The box closes the rear of a robot's cast base, where all cables from the control cabinet plug in. Heights count from the underside of the base, distances back from the robot's vertical axis.

- Fixing: the base ends in an open neck, 288 mm wide outside, 280 back. Each side has two M5 threads, 245 back, 60 and 128 high.
- A separate lid covers the top at 190 high, reaching 287 back and 292 wide.
- The base's foot and the floor of the neck are 28 high.
- It carries three rectangular connectors. Each has a 140 × 43 mm flange, M4 screws at 130 × 32 and an insert of 106 × 34 passing through.
- It also carries seven Ø16 push buttons with 19 mm nuts, worked by a person standing over the base, which is 280 mm above the floor.
- No finger may reach the live board inside from below.
- Dry workshop with dust; plugs are pushed in by hand.
- 200 a year.

Three 140 mm connector flanges have to fit between the base's foot and the lid. I slope the rear face. It gains 174 mm of length in 153 mm of height and looks 28° upward, so the buttons are seen from above.

One 2 mm DC01 sheet, laser-cut, makes the whole box with three bends: two sides at 90° and a lower lip at 118° that runs level, 84 mm long, towards the neck and shuts off the underside. The sides stand 288 mm apart inside, to lie against the neck, with Ø6 holes for its M5 screws.

The windows are 108 × 35 mm, 1 mm longer at each end than the inserts. At 62 mm pitch, 19 mm stays free between connector flanges. Two millimetres is too thin for a good M4 thread, so the twelve connector holes are Ø5.4 for self-clinching nuts. Six buttons stand in a block of two rows; the seventh, which enables them, stands apart.

The part in CadQuery (millimetres):

```python
"""Connection box, drawn with the outside of its sloping face on z = 0.

The origin is the middle of that face, 327.5 back and 112.5 high on the robot; x runs up the slope, z into the box.
"""

import math
import cadquery as cq

CLINCH_HOLE = 5.4  # for a self-clinching nut M4
BASE_H = 190
NECK_W = 144
NECK_PAD_X = -245
NECK_TAPS = [(NECK_PAD_X, 0, 94 + v) for v in (-34, 34)]

T = 2  # sheet thickness, and the inner radius of its bends
SLOPE_FOOT, SLOPE_TOP, BOX_FRONT = cq.Vector(-369, 0, 36), cq.Vector(-286, 0, BASE_H - 1), -162
RISE = SLOPE_TOP - SLOPE_FOOT
SLOPE = cq.Plane(origin=(SLOPE_FOOT + SLOPE_TOP) * 0.5, xDir=RISE, normal=cq.Vector(0, 1, 0).cross(RISE))
SLOPE_L = RISE.Length
SLOPE_W = 2 * NECK_W - 2 * T
FOOT_L = 84
FOOT_ANGLE = math.pi - math.atan2(RISE.z, RISE.x)


def within(points):
    """The (x, z) in the frame of the sloping face of points on the robot."""
    return [(p.x, p.z) for p in (SLOPE.toLocalCoords(cq.Vector(*q)) for q in points)]


def bend(edge, r, angle):
    """A point on a bend that starts at the given edge of the flat middle."""
    return (edge + r * math.sin(angle), 2 * T - r * math.cos(angle))


# Half of the flat middle, with the bend to one side
edge = SLOPE_W / 2
half = (
    cq.Workplane("YZ")
    .moveTo(0, 0)
    .lineTo(edge, 0)
    .threePointArc(bend(edge, 2 * T, math.pi / 4), (edge + 2 * T, 2 * T))
    .lineTo(edge + T, 2 * T)
    .threePointArc(bend(edge, T, math.pi / 4), (edge, T))
    .lineTo(0, T)
    .close()
    .extrude(SLOPE_L / 2, both=True)
)

BOX_SIDE = [
    (-SLOPE_L / 2, 2 * T),
    *within([(-358, 0, 30), (BOX_FRONT, 0, 30), (BOX_FRONT, 0, BASE_H - 1), (-278, 0, BASE_H - 1)]),
    (SLOPE_L / 2, 2 * T),
]
side = cq.Workplane("XZ", origin=(0, NECK_W + T, 0)).polyline(BOX_SIDE).close().extrude(T)
half = half.union(side)

# The flange at the foot of the slope
edge = SLOPE_L / 2
along = (math.cos(FOOT_ANGLE), math.sin(FOOT_ANGLE))
foot = (
    cq.Workplane(cq.Plane(origin=(0, 0, 0), xDir=(-1, 0, 0), normal=(0, 1, 0)))
    .moveTo(edge, 0)
    .threePointArc(bend(edge, 2 * T, FOOT_ANGLE / 2), bend(edge, 2 * T, FOOT_ANGLE))
    .line(FOOT_L * along[0], FOOT_L * along[1])
    .line(-T * along[1], T * along[0])
    .lineTo(*bend(edge, T, FOOT_ANGLE))
    .threePointArc(bend(edge, T, FOOT_ANGLE / 2), (edge, T))
    .close()
    .extrude(SLOPE_W / 2, both=True)
    .edges(cq.selectors.ParallelDirSelector(cq.Vector(along[1], 0, along[0])))
    .fillet(2)
)

box = half.union(half.mirror("XZ")).union(foot)

PLUG_AT, PLUG_SCREWS = [(8, y) for y in (62, 0, -62)], (130, 32)  # size 24 B housings
PLUG_HOLES = [
    (x + u * PLUG_SCREWS[0] / 2, y + v * PLUG_SCREWS[1] / 2)
    for x, y in PLUG_AT
    for u in (-1, 1)
    for v in (-1, 1)
]
plug_windows = cq.Workplane("XY").pushPoints(PLUG_AT).rect(108, 35).extrude(T).edges("|Z").fillet(2)
plug_holes = cq.Workplane("XY").pushPoints(PLUG_HOLES).circle(CLINCH_HOLE / 2).extrude(T)

connection_holes = cq.Workplane("XZ").pushPoints(within(NECK_TAPS)).circle(6 / 2).extrude(NECK_W + 2 * T, both=True)

BUTTON_D = 16
BUTTON_HOLES = [(s, y) for y in (102, 126) for s in (0, -24, -48)] + [(32, 114)]  # brake release A1 to A6, and enable
button_holes = cq.Workplane("XY").pushPoints(BUTTON_HOLES).circle((BUTTON_D + 0.2) / 2).extrude(T)

result = box.cut(plug_windows).cut(plug_holes).cut(button_holes).cut(connection_holes)
```
